- Holds the main switch in one side of a small robot's body, between two plates 32 mm apart.
- Two round spacers, 6.35 mm in diameter and 40 mm apart, already stand between the plates there. The panel may use them, but no new holes in the plates.
- The plates' edge lies 10 mm outside the spacers' centre line. The rocker stands 5 mm proud of its panel and must stay inside that edge, so that a knock can't switch it.
- Switch: snap-in rocker, cut-out 13 x 19.3 mm, catches made for a 2 mm panel.
- Load: a firm push of 20 N on the rocker.
- Five a year, indoors.

The spacers can carry the panel with no fasteners at all. It has a sleeve at each end, slides down over both spacers before the lid goes on, and is then trapped by the plates. Sleeves, wall and cut-out print as one piece in PA12.

The bores are 6.7 mm, which gives 0.35 mm on the diameter for a printed surface, and their mouths are chamfered. The sleeves are 9.5 mm outside. The height is 31.8 mm, so the plates clamp on the spacers and not on the panel.

The wall is 2 mm thick for the switch's catches. Its outer face lies on the spacers' centre line, so the rocker ends 5 mm inside the plates' edge. Beside the cut-out, two strips 9.4 mm high remain. A 20 N push over the 40 mm span gives 200 / 12.5 = 16 MPa, which PA12 takes.

The model, in CadQuery:

```python
"""Switch panel. Slid over two body spacers, which run along x; z points out of the body. It holds the main switch on z = 0, the spacers' centre line, well inside the plates' edge."""

import cadquery as cq

LEAD_IN = 0.3
SERVO_H = 32
PLATE_T = 2
GRID_PITCH = 20
SWITCH_CUT, SLEEVE_BORE, SLEEVE_D, SLEEVE_PLAY = (13, 19.3), 6.7, 9.5, 0.2      # rocker switch cut-out, and its panel's sleeves

height = SERVO_H - SLEEVE_PLAY
sleeves = cq.Workplane("YZ").rarray(2 * GRID_PITCH, 1, 2, 1)
panel = (
    cq.Workplane("XY", origin=(0, 0, -PLATE_T / 2))
    .box(height, 2 * GRID_PITCH, PLATE_T)
    .union(sleeves.circle(SLEEVE_D / 2).extrude(height / 2, both=True))
    .cut(sleeves.circle(SLEEVE_BORE / 2).extrude(height / 2, both=True, combine=False))
    .edges(cq.selectors.RadiusNthSelector(0))
    .chamfer(LEAD_IN)
    .cut(cq.Workplane("XY", origin=(0, 0, -PLATE_T / 2)).box(*SWITCH_CUT, PLATE_T))
)

result = panel
```
